The door closes the cell bay in the underside of a small quadcopter and carries the 11.5 g cell; the owner opens it without tools at every charge. The frame's floor is 0.9 mm thick, and its outer face is the height datum. Its opening is 38.2 mm long and 32.8 mm wide, with a notch 3.9 mm long and 6.8 mm wide in the middle of one end, from which lengths are measured. The cell, 25 mm wide, lies from 0.5 to 36.5 mm with its underside at the datum and its middle 1 mm off the centreline, away from its socket. That socket, 7 × 2.8 mm in plan, is centred at 23.3 mm, 14.75 mm off the centreline, 2.7 mm above the datum, and must not drop. The ground is 6.8 mm below. Quantity: 100,000 a year.

Opening at every charge rules out screws, and a separate spring would be one more part to fit. The door is a single ABS moulding with its own latch.

The plate is 1.1 mm thick and laps the floor by 1 mm along both sides, so it cannot be pushed in and no gap shows there. At the plain end two tabs hook about 1.2 mm over the floor. They stand 15.1 mm off the centreline, beside the cell.

In the notch stands a hairpin: two legs 1 mm thick and 6 mm wide, joined by a bend at the top. The long way round makes it soft enough for a thumb. Its barb catches 0.6 mm of floor, and its free end stands 2.2 mm below the datum, well clear of the ground.

Two small lugs give a fingernail a hold, and a rib rises 2.7 mm under the socket.

CAD program (FreeCAD, mm):

```python
"""Battery door. x runs along it from the craft's middle, and z up from the ground: the brief's lengths start at x = -17.8
and its heights at z = 6.8. The cell's socket lies on the +y side."""

import math
import FreeCAD as App
import Part
from FreeCAD import Vector

WALL, RIB = 0.9, 1.2
RIB_DRAFT = 0.6
BELLY = 6.8
CELL, CELL_AT, CELL_RIB_Z = (36, 25, 7), (0.7, -1), 9.5  # a 702534 pouch and 2 mm of protection board
CELL_PLAY = 0.5
BAY_A, BAY_HALF = (CELL_AT[0] - CELL[0] / 2 - CELL_PLAY, 20.4), 16.4
DOOR_T, DOOR_END, DOOR_END_HALF, DOOR_LAP, DOOR_PLAY = 1.1, -22.6, 13.5, 1.0, 0.2
DOOR_TAB = 15.1
TAB_WIDE = 2.2
TAB_LONG = 1.4
GRIP_B, GRIP = 10.9, (1.4, 4.2, 0.9)
LATCH_WIDE, LATCH_T, LATCH_GAP, LATCH_Z, LATCH_BARB = 6, 1.0, 1.5, (4.6, 12.4), 0.6
LATCH_EDGE = BAY_A[0] - 2 * LATCH_T - LATCH_GAP - 2 * DOOR_PLAY  # of the floor, on which the barb lies
CELL_SOCKET = (7, 2.8, 5.2)
CELL_SOCKET_AT = (5.5, 14.75)
BOTH = (1, -1)
DOOR_Z = BELLY - DOOR_T


def lean_in(height, angle=RIB_DRAFT):
    return abs(height) * math.tan(math.radians(angle))


def rib(x0, x1, y0, y1, root, tip, angle=RIB_DRAFT):
    """A drafted block that stands or hangs from z = root."""
    (low, d), (high, e) = sorted([(root, 0), (tip, lean_in(tip - root, angle))])
    # a wedge tapers along y, so it is made lying down and then stood up
    wedge = Part.makeWedge(x0 + d, low, d - y1, e - y1, x0 + e, x1 - d, high, -y0 - d, -y0 - e, x1 - e)
    return wedge.rotated(Vector(0, 0, 0), Vector(1, 0, 0), 90)


def both_rails(x0, x1, y0, y1, *heights):
    """A rib on the door's +y side, and its mirror image on the other."""
    return [rib(x0, x1, y0, y1, *heights), rib(x0, x1, -y1, -y0, *heights)]


def latch_legs():
    """Along the door: both faces of the latch's rooted leg, then both faces of its free leg."""
    root = BAY_A[0] - DOOR_PLAY
    return root, root - LATCH_T, root - LATCH_T - LATCH_GAP, root - 2 * LATCH_T - LATCH_GAP


end, half = BAY_A[1] - DOOR_PLAY, BAY_HALF + DOOR_LAP
hook = BELLY + WALL + 0.1
(front, back, inside, outside), (thumb, bend) = latch_legs(), LATCH_Z
lean, barb = lean_in(bend - thumb), LATCH_EDGE - LATCH_BARB

# the plate, with a notch for the latch
notch = (LATCH_WIDE + 2 * WALL + 0.2) / 2
outline = [(end, -half), (end, half), (BAY_A[0] - DOOR_LAP, half), (DOOR_END, DOOR_END_HALF),
           (DOOR_END, notch), (back, notch), (back, -notch), (DOOR_END, -notch),
           (DOOR_END, -DOOR_END_HALF), (BAY_A[0] - DOOR_LAP, -half)]
points = [Vector(x, y, DOOR_Z) for x, y in outline]
plate = Part.Face(Part.makePolygon(points + points[:1])).extrude(Vector(0, 0, DOOR_T))

# the latch
y = -LATCH_WIDE / 2
rooted = [Vector(x, y, z) for x, z in [(front - lean, bend), (front, BELLY), (back, BELLY), (back - lean, bend)]]
free = [Vector(x, y, z) for x, z in [
    (inside + lean, bend), (inside, thumb), (outside + lean / 2, thumb), (outside, hook), (barb, hook),
    (barb, hook + 0.3), (outside + lean / 2, hook + 1.8), (outside + lean, bend)]]
inner = Part.Arc(rooted[-1], Vector((back + inside) / 2, y, bend + LATCH_GAP / 2 - lean), free[0]).toShape()
outer = Part.Arc(free[-1], Vector((back + inside) / 2, y, bend + LATCH_GAP / 2 + LATCH_T - lean), rooted[0]).toShape()
profile = Part.Wire(Part.makePolygon(rooted).Edges + [inner] + Part.makePolygon(free).Edges + [outer])
latch = Part.Face(profile).extrude(Vector(0, LATCH_WIDE, 0))

features = [latch]
features += both_rails(-6, 0, BAY_HALF - DOOR_PLAY - RIB, BAY_HALF - DOOR_PLAY, BELLY, BELLY + 0.6)  # two lips guide it in the opening
features += both_rails(DOOR_END, DOOR_END + GRIP[0], GRIP_B - GRIP[1] / 2, GRIP_B + GRIP[1] / 2, DOOR_Z, DOOR_Z - GRIP[2], 10)
a, b = CELL_SOCKET_AT  # a rib keeps the cell's socket in its slot
features.append(rib(a - CELL_SOCKET[0] / 2, a + CELL_SOCKET[0] / 2, b - RIB / 2, b + RIB / 2, BELLY, CELL_RIB_Z))
for side in BOTH:  # two tabs hook over the floor
    points = [Vector(x, side * DOOR_TAB - TAB_WIDE / 2, z) for x, z in [
        (end - RIB, BELLY), (end, BELLY), (end, hook), (end + TAB_LONG - 0.4, hook), (end + TAB_LONG, hook + 0.3),
        (end + TAB_LONG, hook + RIB), (end - RIB, hook + RIB)]]
    features.append(Part.Face(Part.makePolygon(points + points[:1])).extrude(Vector(0, TAB_WIDE, 0)))

result = plate.fuse(features).removeSplitter()
Part.show(result)
```
